- Sets the length of a thrust link: the user turns it with a spanner, then locks it.
- Datum: the end face that the link's rod pushes on, z along the axis.
- Rod: 8 mm stem through the sleeve, ending at z 65, M8 over its last 13 mm. At its root, where it meets the rod's thrust face at z 0, it has a 0.8 mm radius. A dome nut with 9.6 mm of thread must clamp the sleeve on it.
- Handle head: tapped M14 × 1.5 from z 11 to 45 at the middle setting. The sleeve must move 2 mm further in, then seat on the head.
- Limit screw in the head: 4 mm tip at z 37.5, reaching to 5.8 mm from the axis. It must stop the sleeve after 2 mm of outward travel, toward the rod's eye.
- Room outside the head: 12 mm around the axis.
- Thrust: 10 kN, off centre toward one edge, rarely 15 kN.
- Made 1,000 times a year; it gets wet.

One piece of 19 mm hexagon bar gives both the spanner faces and the thrust face. The hexagon is 9 mm long, which leaves the 2 mm to the head that ends inward travel. Its corners reach 11 mm from the axis, inside the room.

Behind it the body is threaded M14 × 1.5 and runs to z 57, so the dome nut clamps on its end before its own thread runs out. The 8.4 mm bore clears the stem. Its mouth has a 1 mm chamfer, which opens it to 10.4 mm and clears the radius at the stem's root, which ends at 9.6 mm. A 0.5 mm chamfer would open it to only 9.4 mm. With the stem against one side of the bore, that chamfer's inner edge would ride on the radius, which runs 0.8 mm up the stem, and hold the faces 0.3 mm apart there. 0.8 mm would clear the radius with nothing to spare; 1 mm leaves 0.2 mm.

A groove 11.2 mm in diameter, from z 33 to 41.5, takes the limit screw. Its far end meets the tip after 2 mm of outward travel. It lies beyond the first 20 mm of engaged thread, which carries the thrust.

The weak section is the relief between hexagon and thread, 12 mm in diameter with 1 mm corner radii: 10,000 N / 57.7 mm² = 173 MPa. Off-centre contact adds bending, by my estimate over 500 MPa. So I take 42CrMo4 hardened to about 1,000 MPa yield, sawn, turned and zinc plated.

At the rare 15 kN the two stresses come to at least 1.5 × 673 = 1,010 MPa, so the edge of the relief yields a little. The section still holds. The thrust face ends 9.3 mm from the axis, so the bending is at most 15 kN × 9.3 mm = 140 N·m. Fully yielded, the relief carries (12³ − 8.4³) / 6 = 189 mm³ × 1,000 MPa = 189 N·m, or about 170 N·m with the thrust on it.

CAD program (CadQuery, mm):

```python
"""Sleeve. z = 0 is the end face that the rod pushes on.

BOSS_IN, LIMIT_X and SHOULDER_X are measured from the centre of the rod's eye; z = 0 lies at SHOULDER_X.
"""

from math import cos, radians, sqrt, tan
import cadquery as cq

BOSS_IN = 29.5
LIMIT_X = 56
LIMIT_D = 4
SHOULDER_X = 18.5
SLEEVE_D = 14
SLEEVE_L = 57
SLEEVE_BORE = 8.4
SLEEVE_SINK = 1  # clears the 0.8 mm radius at the root of the rod's stem
HEX_AF, HEX_L, UNDERCUT_D, UNDERCUT_L, UNDERCUT_R = 19, 9, 12, 4, 1
REACH = (-2, BOSS_IN - SHOULDER_X - HEX_L)  # the sleeve's travel: outward until its groove meets the limit screw, inward until its hexagon seats
GROOVE_D, GROOVE_L = 11.2, 8.5
GROOVE_END = LIMIT_X + LIMIT_D / 2 - REACH[0] - SHOULDER_X
END_CHAMFER = 1


def lathe(profile):
    """Corners (radius, z) revolved about z."""
    return cq.Workplane("XZ").polyline(profile).close().revolve(360, (0, 0, 0), (0, 1, 0))


def hexagon(af, height):
    """A nut's body, its corners chamfered at 30 degrees."""
    lead = 2 * tan(radians(30))
    r = af / 2 - 0.2
    return (
        cq.Workplane("XY")
        .polygon(6, af / cos(radians(30)))
        .extrude(height)
        .intersect(lathe([(0, 0), (r, 0), (r + 2, lead), (r + 2, height - lead), (r, height), (0, height)]))
    )


outer_r, undercut_r, groove_r = SLEEVE_D / 2, UNDERCUT_D / 2, GROOVE_D / 2
undercut_end = HEX_L + UNDERCUT_L
bulge = UNDERCUT_R * sqrt(0.5)

# the turned stem, with its undercut behind the hexagon and its groove for the limit screw
stem = (
    cq.Workplane("XZ")
    .moveTo(0, HEX_L)
    .lineTo(undercut_r + UNDERCUT_R, HEX_L)
    .threePointArc(
        (undercut_r + UNDERCUT_R - bulge, HEX_L + UNDERCUT_R - bulge),
        (undercut_r, HEX_L + UNDERCUT_R),
    )
    .lineTo(undercut_r, undercut_end - UNDERCUT_R)
    .threePointArc(
        (undercut_r + UNDERCUT_R - bulge, undercut_end - UNDERCUT_R + bulge),
        (undercut_r + UNDERCUT_R, undercut_end),
    )
    .lineTo(outer_r, GROOVE_END - GROOVE_L)
    .lineTo(groove_r, GROOVE_END - GROOVE_L)
    .lineTo(groove_r, GROOVE_END)
    .lineTo(outer_r, GROOVE_END)
    .lineTo(outer_r, SLEEVE_L - END_CHAMFER)
    .lineTo(outer_r - END_CHAMFER, SLEEVE_L)
    .lineTo(0, SLEEVE_L)
    .close()
    .revolve(360, (0, 0, 0), (0, 1, 0))
)

sleeve = hexagon(HEX_AF, HEX_L).union(stem)
sleeve = sleeve.cut(cq.Workplane("XY").circle(SLEEVE_BORE / 2).extrude(SLEEVE_L))
sleeve = (
    sleeve.faces("<Z")
    .edges("%CIRCLE")
    .edges(cq.selectors.RadiusNthSelector(0))
    .chamfer(SLEEVE_SINK)
)

result = sleeve
```
